A servo motor's wiring chamber needs a removable cover at the rear. Sizes are from the chamber's axis.

- The shield behind it is 88 mm square with its corners cut 9 mm at 45°; the cover shouldn't overhang it.
- It seats on a round rim 76.4 mm across. Outside the rim it squeezes a soft gasket from 2 mm to 1.6 mm.
- Four M3 countersunk screws on an 88 mm circle at 45, 135, 225 and 315°; nothing may stand proud.
- It must be earthed through its screws.
- Dust, splashing water, and frequent opening in a repair shop.
- Yearly need: 1,000.

A flat plate does this job, so I laser cut it from 5052 sheet and drill and countersink it in a jig. There is nothing to bend.

The thickness is 4 mm. The screws are 62 mm apart and the gasket pushes back between them, so the plate needs stiffness to keep the squeeze even. It also gives the heads room: a countersink 6.8 mm wide over a 3.4 mm hole is 1.7 mm deep and leaves 2.3 mm of metal beneath.

The outline follows the shield, corners included. The rim sets the height, so the lid itself needs no step or spigot. It is painted black, but the countersinks stay bare, since the screws earth the plate there.

CAD program (FreeCAD, mm):

```python
"""Lid."""

from math import cos, radians, sin

import FreeCAD as App
import Part
from FreeCAD import Vector

FRAME = 88
TIE_CIRCLE = 88
CLEARANCE_HOLE = {3: 3.4, 4: 4.5}
LID_T = 4
REAR_CUT = 9
LID_ANGLES = (45, 135, 225, 315)
LID_SINK = 6.8


def polar(radius, angle):
    return radius * cos(radians(angle)), radius * sin(radians(angle))


def on_circle(diameter, angles):
    return [polar(diameter / 2, a) for a in angles]


LID_HOLES = on_circle(TIE_CIRCLE, LID_ANGLES)


def octagon(cut):
    """Corners of the frame's square with its corners cut at 45 degrees."""
    h = FRAME / 2
    return [(h, cut - h), (h, h - cut), (h - cut, h), (cut - h, h), (-h, h - cut), (-h, cut - h), (cut - h, -h), (h - cut, -h)]


corners = [Vector(x, y, 0) for x, y in octagon(REAR_CUT)]
lid = Part.Face(Part.makePolygon(corners + corners[:1])).extrude(Vector(0, 0, LID_T))

hole_radius = CLEARANCE_HOLE[3] / 2
sink_radius = LID_SINK / 2
sink_depth = sink_radius - hole_radius  # 90 degree countersink
for x, y in LID_HOLES:
    lid = lid.cut(Part.makeCylinder(hole_radius, LID_T, Vector(x, y, 0)))
    lid = lid.cut(Part.makeCone(hole_radius, sink_radius, sink_depth, Vector(x, y, LID_T - sink_depth)))

result = lid
Part.show(result)
```
